- Keeps two hardened gear discs from touching as they swing in opposite directions.
- The discs' facing sides are 3 mm apart.
- Each disc swings on a 3 mm radius at 2,000 rpm and turns at 182 rpm. Its lobes reach 65.4 mm from its own centre.
- Outside: twelve fixed rollers touch a circle of Ø125 about the drive's axis.
- Inside: eight moving rollers reach out to 52 mm radius.
- Side load is light, from the discs' drift only. The space is packed with grease.
- It has to drop in from the front during assembly, without tools.
- One per drive, 2,000 a year.

The only free room is a ring between two sets of rollers, so the spacer is a plain ring that floats there. Its outside is 124.6, which leaves 0.2 to the fixed rollers; they centre it, and nothing has to fasten it. The bore of 112 stays 4 mm clear of the moving rollers.

Even on the side from which a disc has swung away, its lobes still reach 62.4 mm, so they always overlap the ring.

It is 2.9 wide in a gap of 3, so the discs are guided but not pinched. Swing and turning add up to 0.003 x 209 + 0.065 x 19 = 1.9 m/s of rubbing at most. Cast iron runs well against hardened steel in grease at that speed, and it wears before the discs do.

The ring is parted from cast iron tube, with edges broken 0.3 so that they don't scrape the grease away.

CAD program (build123d, mm):

```python
"""Disc spacer."""

from build123d import *

DISC_GAP = 3
SPACER_RING = (112, 124.6, DISC_GAP - 0.1)  # bore, outside, width


def outline(points, plane=Plane.XY):
    """A closed outline on a plane, with its corners rounded."""
    if sum(a[0] * b[1] - a[1] * b[0] for a, b in zip(points, points[1:] + points[:1])) < 0:
        points = points[::-1]
    with BuildSketch(plane) as sketch:
        Polygon(*[p[:2] for p in points], align=None)
        for radius in {p[2] for p in points if len(p) > 2}:
            fillet([sketch.vertices().sort_by_distance((*p[:2], 0))[0] for p in points if p[2:] == (radius,)], radius)
    return sketch.sketch


def section(points):
    return outline(points, Plane.XZ)


def annulus(bore, outside, start, end, edge=0):
    r, big = bore / 2, outside / 2
    if not edge:
        return section([(r, start), (big, start), (big, end), (r, end)])
    inner = [(r + edge, end), (r, end - edge), (r, start + edge), (r + edge, start)] if bore else [(0, end), (0, start)]
    return section([(big - edge, start), (big, start + edge), (big, end - edge), (big - edge, end), *inner])


def bush(bore, outside, length, edge=0.3):
    with BuildPart() as part:
        revolve(annulus(bore, outside, 0, length, edge), Axis.Z)
    return part.part


result = bush(*SPACER_RING)
```
